A standard steering servo lies on its side above a flat deck, and each end needs a stand. Two identical ones per car.

Measure outward from the middle of the servo's length, upward from the deck and rearward from the rear face of its ears. The servo's case ends at 20.2 mm out. Each ear is 19 mm wide, centred 26 mm up, and is held by two M3 × 10 screws at 24 out, 21 and 31 up; the ear is 2.5 thick. Two M3 × 8 screws come up through the 1.5 mm deck at 24 and 32 out, 5 behind the ear's face.

The servo stalls at 0.54 N m about an axis square to the ears, and the steering rods push sideways with up to 50 N. The steering must not feel soft.

With four screws and two flat faces to serve, a plain block is enough. It is sawn from 6061-T6 flat bar, its foot is faced, and the holes are tapped on the mill. A folded bracket would use less metal but flex under the rods.

The block is 15 mm wide, 10 deep and 38 high. It starts 20.5 mm from the servo's middle, 0.3 mm clear of the case, and reaches 2.5 mm above the ear, so the ear is backed over its full width.

The ear holes are tapped right through; the screws use 7.5 mm of them. The foot holes are tapped 8 mm deep and end well under the lower ear hole at 21 mm. Stall torque reaches the two blocks through ear screws 48 mm apart, which is 540/48, about 11 N up on one and down on the other.

The part in CadQuery (millimetres):

```python
"""Servo block.

The origin is the middle of its foot, 28 out from the servo's middle and 5 behind the ears' rear face.
x points outward, y rearward and z up; the other block is the same piece turned half round.
"""

import cadquery as cq

SIDES = (1, -1)  # either side of a middle, across or up and down
PITCH = {2: 0.4, 3: 0.5}  # ISO metric coarse threads
SHEET = 1.5
BASE_Z = 20.5
DECK_Z = BASE_Z + SHEET
EAR_HOLES = (48, 10)
SERVO_Z = 48
SERVO_BLOCK, SERVO_BLOCK_X, SERVO_BLOCK_FEET = (15, 10, 38), 28, 8
BLOCK_THREAD = 8


def tap(body, points, d, depth):
    """Blind tapped holes down from points on the body's workplane, drilled three pitches deeper."""
    return (
        body.pushPoints(points)
        .hole(d, depth)
        .pushPoints(points)
        .hole(d - PITCH[d], depth + 3 * PITCH[d])
    )


width, depth, height = SERVO_BLOCK
ears = [(EAR_HOLES[0] / 2 - SERVO_BLOCK_X, SERVO_Z - DECK_Z + side * EAR_HOLES[1] / 2) for side in SIDES]
feet = [(side * SERVO_BLOCK_FEET / 2, 0) for side in SIDES]

block = (
    cq.Workplane("XY")
    .box(width, depth, height, centered=(True, True, False))
    .copyWorkplane(cq.Workplane("XZ", origin=(0, -depth / 2, 0)))
    .pushPoints(ears)
    .hole(3)  # M3, on a standard servo's 48 x 10 pattern
)
block = tap(block.faces("<Z").workplane(origin=(0, 0, 0)), feet, 3, BLOCK_THREAD)

result = block
```
